- Thrust point between a micrometer spindle and the slide that it moves. The spindle's hardened flat tip, 6.34 mm across, turns on this part and must not push the slide sideways as it turns.
- It is held in a stainless receiver with a 4 H7 hole, 8 mm long, on the spindle's axis. Two screws go into the receiver afterwards, in 6 mm pockets centred 6.2 mm either side of the axis.
- A ring that turns with the spindle reaches 0.4 mm past the tip, toward the receiver. Its opening is 11.4 mm wide, and it must stay clear of the receiver.
- Springs hold the tip on with up to 156 N, and the slide can add 85 N: 241 N in all.
- Full travel is 40 turns of the spindle. Grease suffers in bakes at 200 °C.
- Two per unit, 200 a year.

A flat tip turning on a flat face would touch at an edge if either were askew, and would nudge the slide at each turn. So this part ends in a low dome, which the tip meets near the axis.

The dome rises 0.25 mm over a head of 5.5 mm, a radius of about 15 mm. Under 241 N the peak pressure is (6 x 241 x 113,000² / (π³ x 15.25²))^(1/3), about 1,400 MPa. Soft stainless would dent, so it is 440C, turned, hardened, then ground on dome and shank.

The head fits between the screw pockets, which are 6.4 mm apart. It stands 1.5 mm high and so keeps the turning ring 1.1 mm off the receiver.

A shank of 4.02 mm is pressed into the 4 mm hole, with a 0.3 mm chamfer to start it. It is 6 mm long, so it can't reach the end of the 8 mm hole, and the head's shoulder takes the thrust.

CAD program (build123d, mm):

```python
"""Anvil. Hardened dome on which the spindle's flat tip turns"""

from build123d import *

BREAK = 0.3
PRESS = 0.02
ANVIL_D, ANVIL_H, ANVIL_CROWN, ANVIL_SHANK_D, ANVIL_SHANK_L = 5.5, 1.5, 0.25, 4, 6


def rims(part, d):
    """The circular edges of that diameter."""
    return part.edges().filter_by(GeomType.CIRCLE).filter_by(lambda edge: abs(2 * edge.radius - d) < 1e-3).sort_by(Axis.Z)


shank_r, rim = (ANVIL_SHANK_D + PRESS) / 2, (ANVIL_D / 2, ANVIL_H - ANVIL_CROWN)
with BuildPart() as anvil:
    with BuildSketch(Plane.XZ):
        with BuildLine():
            Polyline((0, ANVIL_H), (0, -ANVIL_SHANK_L), (shank_r, -ANVIL_SHANK_L), (shank_r, 0), (ANVIL_D / 2, 0), rim)
            TangentArc((0, ANVIL_H), rim, tangent=(1, 0))
        make_face()
    revolve(axis=Axis.Z)
    chamfer(rims(anvil, 2 * shank_r)[0], BREAK)

result = anvil.part
```
